Your job is the stiffener inside a stacker's fork, two to a fork, 600 a year. The fork is an inverted channel of 6 mm steel, 180 mm wide and 70 mm deep, welded to a carriage plate at its heel. Datum: the plate's front face and the fork's underside.

Inside, the walls stand 168 mm apart and are straight up to 54 mm height, where a 10 mm bend begins. From 850 mm out, the channel's underside rises toward the tip. The forks come down over fixed legs that are up to 124 mm wide and must not catch on them. On one stiffener of each pair a thin tube is tacked along the top edge.

Each fork carries 6.87 kN, centred 600 mm out, at every lift. The stiffener is welded to the plate before the channel goes over it.

The heel moment is 6.87 × 0.6 = 4.1 kN m. The bare channel would see about 265 MPa at its lower edges, too much for a welded part loaded at every lift. The stiffener therefore puts steel low down, against each wall.

A 12 mm plate leaves 10 mm to the leg. It is 52 mm high and stops just under the bend. With two of them the section has 1.62 million mm⁴, its lower edge lies 42 mm from the neutral axis, and the stress falls to 106 MPa.

The moment fades outward, so from 660 mm the lower edge rises, and the rib ends 25 mm deep at 850 mm, where the channel begins to taper. At the heel both faces have 5 mm bevels for a through weld. As far as 660 mm both lower edges are chamfered by 4 mm: one guides the fork over the leg, and the other takes the weld to the wall. Beyond, the rising edge is square, and a fillet weld fits in the corner under it. The plate is laser-cut S355 with milled edges.

The part in CadQuery (millimetres):

```python
"""Fork rib, drawn on its side: x runs out from the carriage plate, y up from the fork's underside. Bevelled on both faces where it is welded to the carriage plate. Of the chamfers below, one leads it over the leg and one takes the weld to the fork."""

import cadquery as cq

RIB_T, RIB_H, RIB_L, RIB_END, RIB_LEAD_IN = 12, 52, 850, 25, 4  # stiffeners inside the forks
RIB_BEVEL = 5
LOAD_Y = 660

rib = (
    cq.Workplane("XY")
    .polyline([(0, 0), (LOAD_Y, 0), (RIB_L, RIB_H - RIB_END), (RIB_L, RIB_H), (0, RIB_H)])
    .close()
    .extrude(RIB_T)
    .edges("|Y")
    .edges("<X")
    .chamfer(RIB_BEVEL)
)

for face, way in ((0, 1), (RIB_T, -1)):
    rib = rib.cut(
        cq.Workplane("YZ")
        .polyline([(0, face), (RIB_LEAD_IN, face), (0, face + way * RIB_LEAD_IN)])
        .close()
        .extrude(RIB_L)
    )

result = rib
```
